A guard frame stands on a machine's deck. This is its right front corner upright, beside a control column; one side door hangs on it. Heights are from the deck.

- Foot: fits over a round spigot, 24 mm in diameter and 50 high, and is held by an M5 screw at height 12, through the wall opposite the door's hinges.
- Top: carries 30 mm square rails whose underside is at 1,090.
- Middle: 30 mm square rails meet it between 410 and 440.
- Door: 4 kg, 585 wide, on two hinges. Their M4 screws lie on the middle of the outer face at 558, 588, 942 and 972.
- The control column closes the adjoining front face, so no door hangs there.
- Wiped down with water and detergent. 40 a year.

The rails that meet this post are 30 mm square, so the same section gives flush joints for welding. I use 304 stainless tube, 30 x 30 x 2 mm, sawn to 1,090 mm.

Its 26 mm inside leaves 1 mm on each side of the spigot for tube tolerance and the weld seam. One 5.5 mm hole, 12 mm up and through one wall only, takes the foot screw, which draws that wall against the spigot.

The door pulls on its upper hinge with about 4 x 9.81 x 0.29/0.384 = 30 N. That is little, but a 2 mm wall holds fewer than three turns of an M4 thread. The four hinge holes are therefore 6 mm, for blind rivet nuts. They pass only the outer wall, and the front face beside the control column stays plain.

CAD program (FreeCAD, mm):

```python
"""Column post, with its foot at z = 0. FRONT is here the face that carries the door, on the machine's right; the machine's front is at -x."""

import FreeCAD as App
import Part
from FreeCAD import Vector

CLEAR = {3: 3.4, 4: 4.5, 5: 5.5, 6: 6.6, 8: 9, 10: 11}
HEIGHT = 1800
DECK_Z = 680
BASE_TUBE = 60
TUBE_WALL = 2
RIVET_NUT = (6, 8)
GUARD_TUBE, MID_RAIL_Z = 30, 1120
GUARD_TOP = HEIGHT - GUARD_TUBE
OPENING_Z = (GUARD_TOP + MID_RAIL_Z) / 2
SPIGOT_PIN_Z = 12
HINGE_PITCH = 384
HINGE_SCREWS = 30

FRONT = Vector(0, -1, 0)
REAR = Vector(0, 1, 0)
HINGE_HOLES = [i * HINGE_PITCH / 2 + j * HINGE_SCREWS / 2 for i in (-1, 1) for j in (-1, 1)]


def holes(d, places, depth):
    return [Part.makeCylinder(d / 2, depth, origin, way * -1) for origin, way in places]


def rounded_bar(size, radius, length):
    bar = Part.makeBox(size, size, length, Vector(-size / 2, -size / 2, 0))
    upright = [e for e in bar.Edges if abs(e.CenterOfMass.z - length / 2) < 0.001]
    return bar.makeFillet(radius, upright)


def tube(size, length):
    outer = rounded_bar(size, tube_radius(size), length)
    inner = rounded_bar(size - 2 * TUBE_WALL, tube_radius(size) - TUBE_WALL, length)
    return outer.cut(inner)


def tube_radius(size):
    return 4 if size == BASE_TUBE else 3


def hinge_holes(foot_z, ways):
    return holes(RIVET_NUT[1], [(way * (GUARD_TUBE / 2) + Vector(0, 0, OPENING_Z + v - foot_z), way) for way in ways for v in HINGE_HOLES], 2 * TUBE_WALL) if False else holes(RIVET_NUT[0], [(way * (GUARD_TUBE / 2) + Vector(0, 0, OPENING_Z + v - foot_z), way) for way in ways for v in HINGE_HOLES], 2 * TUBE_WALL)


hinged = (FRONT,)

post = tube(GUARD_TUBE, GUARD_TOP - DECK_Z)
post = post.cut(hinge_holes(DECK_Z, hinged))
post = post.cut(holes(CLEAR[5], [(Vector(0, GUARD_TUBE / 2, SPIGOT_PIN_Z), REAR)], 2 * TUBE_WALL))

result = post
Part.show(result)
```
